The brow is the strip of skin at the top of a tow tractor's tower, between the two legs of its sensor hoop. A removable console seals against it.

Datum: the line where the outer planes of the tower's front and roof meet. The front leans back 19.5° from upright, and the roof rises at 31°.

- The roof is 3 mm steel sheet, and its inner edge ends at the inner corner of this joint.
- The legs' facing sides are 604 mm apart. Sponge strip on each leg needs a gap of 4 mm.
- The console's sponge seal, 592 mm long, lies on the outside from 51 to 66 mm below the datum.
- It must shed rain, and look like one surface with the roof.
- 200 a year.

A flat strip does the job, so it is laser-cut from S235 sheet and needs no fold. It has the roof's 3 mm, so that the two edges match and weld alike.

Its width is 604 less two gaps of 4, which is 596 mm. The top edge stops 1.1 mm short of the datum. That is 3 × tan 19.75°, half the angle between front and roof, and it brings the strip's inner edge exactly to the roof's. The two sheets then touch along a line and leave an open groove outside, which the weld fills before it is dressed flush.

The strip is 75.6 mm high and so ends 11 mm below the seal, which gives the sponge, glued to the strip, a full, flat seat even if it is stuck on a little low.

The part in CadQuery (millimetres):

```python
"""Brow. The white strip between the hoop's legs; the console's edge seals against it.
The origin lies on the road under the tractor's front axle, with z up and the nose to -y; the datum line is at y = 38.8, z = 1332."""

import math
import cadquery as cq


def sin(angle):
    return math.sin(math.radians(angle))


def cos(angle):
    return math.cos(math.radians(angle))


def tan(angle):
    return math.tan(math.radians(angle))


PORT = (1, 0, 0)
NOSE_Y = -340
SKIN_T = 3
CREASE_Z, KNEE_Z, BROW_Z, SHOULDER_LEAN, TOWER_LEAN, ROOF_SLOPE = 433, 735, 1332, 29, 19.5, 31
KNEE_Y = NOSE_Y + (KNEE_Z - CREASE_Z) * tan(SHOULDER_LEAN)
TOWER_FACE = cq.Plane((0, KNEE_Y, KNEE_Z), PORT, (0, -cos(TOWER_LEAN), sin(TOWER_LEAN)))
SEAL_GAP = 4
COVER_TOP_Z = 1288
COVER_TOP_V = (COVER_TOP_Z - KNEE_Z) / cos(TOWER_LEAN)
HOOP_X = 372
HOOP_T = 70
HOOP_IN_X = HOOP_X - HOOP_T

top = (BROW_Z - KNEE_Z) / cos(TOWER_LEAN) - SKIN_T * tan((90 - TOWER_LEAN - ROOF_SLOPE) / 2)
bottom = COVER_TOP_V - 30
brow = (
    cq.Workplane(TOWER_FACE)
    .center(0, (bottom + top) / 2)
    .rect(2 * (HOOP_IN_X - SEAL_GAP), top - bottom)
    .extrude(-SKIN_T)
)

result = brow
```
